- Shaft on which a robotic thumb swings ±90°. Positions v are along it, from the thumb's centre line.
- Runs in two bushes, bore 4.03 mm, at v = -12 to -8 and 10 to 14.
- Turns the thumb's root, bore 4.00, at v = -7.7 to 9.7. The root has a 1.5 mm cross hole at v = 8.2, tilted 15° clockwise from the thumb's length, seen from the pulley's end.
- Driven by a pulley, bore 4.00, centred at v = 16, whose hub ends at 20.7 with a 1.5 mm cross hole at v = 19, square to the thumb's length.
- Four bronze rollers, bore 4.03, turn on it inside the root.
- A fine pair of wires comes down from the thumb at v = -3.6 and must leave at the end near v = -12, without chafing.
- Torque from pulley to root: 1.0 N m, and 1.7 N m in a knock.
- Greased, indoors. One per hand, 200 a year.

The same surface has to run in bronze and fit two pinned bores, so I make it one plain diameter, 3.98 mm, over its whole 33 mm. That gives 0.05 mm of running play and 0.02 in the pinned bores.

The material is 420 stainless bar: turned to length, cross-drilled, hardened to 45 HRC and ground centreless. The hardness protects it from the rollers and carries the knock. Through a 1.5 mm cross hole the section's torsion modulus is about 8.4 mm³, so 1,740 N mm gives some 210 MPa before any stress concentration.

The wires get a 2.4 mm bore from the end near v = -12, met by a 2 mm hole on the thumb's side. All the torque passes between the two cross pins, at the other end, so this bore weakens nothing that turns the thumb. Tumbling rounds the outer edges that the wires pass, but doesn't reach the corner inside, where the 2 mm hole meets the bore and the wires turn. The model leaves that corner sharp, so the drawing must ask for a radius of 0.2 mm there, made before hardening with an abrasive cord drawn through both holes.

The model, in CadQuery:

```python
"""Swing shaft. Z is the brief's v, and -Y points toward the thumb's tip."""

import cadquery as cq

LEAD_IN = 0.3
PEG_D = 1.5
WIRE_D = 2
TRACKS = (-5.7, -1.5, 1.5, 5.7)
ROOT_PIN_V = 8.2
ROOT_PIN_LEAN = 15
SHAFT_D = 3.98
SHAFT_V = (-12, 21)
ROOT_WIRE_V = sum(TRACKS[:2]) / 2
SHAFT_WIRE_D = 2.4
SWING_PIN_V = 19

root_pin = (
    cq.Workplane("XZ", origin=(0, 0, ROOT_PIN_V))
    .circle(PEG_D / 2)
    .extrude(5, both=True)
    .rotate((0, 0, 0), (0, 0, 1), -ROOT_PIN_LEAN)
)
swing_pin = cq.Workplane("YZ", origin=(0, 0, SWING_PIN_V)).circle(PEG_D / 2).extrude(5, both=True)
shaft_wire = (
    cq.Workplane("XY", origin=(0, 0, SHAFT_V[0]))
    .circle(SHAFT_WIRE_D / 2)
    .extrude(ROOT_WIRE_V - SHAFT_V[0] + 1)
)
root_wire = cq.Workplane("XZ", origin=(0, 0, ROOT_WIRE_V)).circle(WIRE_D / 2).extrude(SHAFT_D)

shaft = (
    cq.Workplane("XY", origin=(0, 0, SHAFT_V[0]))
    .circle(SHAFT_D / 2)
    .extrude(SHAFT_V[1] - SHAFT_V[0])
    .edges("%CIRCLE")
    .chamfer(LEAD_IN)
    .cut(root_pin)
    .cut(swing_pin)
    .cut(shaft_wire)
    .cut(root_wire)
)

result = shaft
```
